Datum: the motor's mounting face, measured along its shaft.
- The part takes a servo motor's torque to the gear that turns a robot on its base.
- Shaft: 22 mm diameter, shoulder at 7, end at 55, key 6 mm wide, M6 thread in the end.
- Mating gear: 84 teeth, module 2, 20° pressure angle, from 40 to 54, on an axis 110 mm away.
- Torque 11.7 N·m at peak, in both directions; up to 3,500 rpm.
- It is lowered with the motor into a pocket 64 mm across and 66 deep, which must also hold the end screw and its washer.
- Runs in grease, sealed.
- Yearly need: 500.

The centre distance settles the teeth: 2 × 110 / 2 − 84 = 26. The tip diameter is 56 mm, which passes into the 64 mm pocket.

At peak the teeth carry 11.7 / 0.026 = 450 N, or about 46 MPa at the root over the gear's 14 mm. Strength is easy; wear from constant reversing is the concern. So the steel is 16MnCr5, hobbed, case-hardened and ground.

The teeth run from 38.5 to 55.5 mm, 1.5 mm past the gear on each side, so small errors in height cost no contact. Behind them the hub drops to 36 mm, below the 47 mm root, and the hob runs out freely.

The bore has a broached keyway. The pinion ends 0.5 mm beyond the shaft, so the end washer clamps the pinion against the shoulder and not the shaft's own end.

The model, in CadQuery:

```python
"""J1 pinion."""

import math
import cadquery as cq

LEAD_IN = 0.5  # chamfer on seats and turned edges

SERVO_130_PILOT = (110, 6)  # diameter, height
SERVO_130_SHAFT = (22, 55, 6, 6)  # diameter, length, key width, end thread

J1_UNIT_OUTPUT = (150, 79)  # diameter, height of its face
J1_INPUT = (56, 90, 18, 76)  # hollow input shaft: bore, flange, its face behind the case's, M5 bolt circle
BASE_TOP = 243
J1_SEAT = BASE_TOP + J1_UNIT_OUTPUT[1]  # where the turret lies on the reducer
J1_MODULE, J1_TEETH, J1_FACE = 2, (26, 84), 14  # pinion and centre gear
J1_MOTOR_Z = 394


def sin(angle):
    return math.sin(math.radians(angle))


def cos(angle):
    return math.cos(math.radians(angle))


BACKLASH = 0.04  # of the module, on each wheel


def tip_diameter(module, teeth, shift=0.0):
    return module * (teeth + 2 + 2 * shift)


def tooth_half(module, teeth, shift, radius):
    """Half the angle of an involute tooth of 20 degrees at a radius."""
    slope = math.acos(min(module * teeth / 2 * cos(20) / radius, 1))
    return math.degrees((math.pi / 2 + 2 * shift * sin(20) / cos(20) - BACKLASH) / teeth + sin(20) / cos(20) - math.radians(20) - math.tan(slope) + slope)


def cut_teeth(body, module, teeth, shift, start, end):
    """Cuts the gaps of a spur gear into a body; a tooth points along x."""
    tip, root = tip_diameter(module, teeth, shift) / 2 + 0.05, module * (teeth / 2 - 1.25 + shift)
    radii = [tip + (root + 0.3 * module - tip) * k / 4 for k in range(5)]
    flank = [(r * cos(a), r * sin(a)) for r in radii for a in [180 / teeth - tooth_half(module, teeth, shift, r)]]
    heel = (root, flank[-1][1] - 0.3 * module)
    middle = (root + 0.09 * module, flank[-1][1] - 0.11 * module)
    other = [(x, -y) for x, y in reversed(flank)]
    gap = (
        cq.Workplane("XY", origin=(0, 0, start))
        .moveTo(*flank[0])
        .spline(flank[1:], includeCurrent=True)
        .threePointArc(middle, heel)
        .lineTo(heel[0], -heel[1])
        .threePointArc((middle[0], -middle[1]), other[0])
        .spline(other[1:], includeCurrent=True)
        .lineTo(tip + 1, -flank[0][1])
        .lineTo(tip + 1, flank[0][1])
        .close()
        .extrude(end - start)
    )
    gaps = [gap.rotate((0, 0, 0), (0, 0, 1), 360 * (k + 0.5) / teeth).val() for k in range(teeth)]
    return body.cut(gap.newObject(gaps))


def keyway_top(shaft, key):
    return shaft / 2 + key / 2 - 0.2


def keyway(shaft, key, start, end):
    """ISO 773 keyway towards x, through a hub."""
    return cq.Workplane("XY", origin=(0, 0, start)).box(keyway_top(shaft, key), key + 0.02, end - start, centered=(False, True, False))


GEAR_Z = J1_SEAT + J1_INPUT[2]  # underside of the centre gear
PINION_ENDS = (SERVO_130_PILOT[1] + 1, SERVO_130_SHAFT[1] + 0.5)  # from the motor's face
PINION_TEETH_AT = J1_MOTOR_Z - GEAR_Z - J1_FACE - 1.5

hub = (
    cq.Workplane("XY", origin=(0, 0, PINION_ENDS[0]))
    .circle(36 / 2)
    .extrude(PINION_TEETH_AT - PINION_ENDS[0])
    .faces("<Z")
    .edges()
    .chamfer(LEAD_IN)
)
pinion = (
    cq.Workplane("XY", origin=(0, 0, PINION_TEETH_AT))
    .circle(tip_diameter(J1_MODULE, J1_TEETH[0]) / 2)
    .extrude(PINION_ENDS[1] - PINION_TEETH_AT)
    .edges("%CIRCLE")
    .chamfer(LEAD_IN)
    .union(hub)
    .faces(">Z")
    .workplane(origin=(0, 0, PINION_ENDS[1]))
    .hole(SERVO_130_SHAFT[0])
    .edges(cq.selectors.RadiusNthSelector(0))
    .chamfer(LEAD_IN)
    .cut(keyway(SERVO_130_SHAFT[0], SERVO_130_SHAFT[2], *PINION_ENDS))
)
pinion = cut_teeth(pinion, J1_MODULE, J1_TEETH[0], 0, PINION_TEETH_AT, PINION_ENDS[1])

result = pinion
```
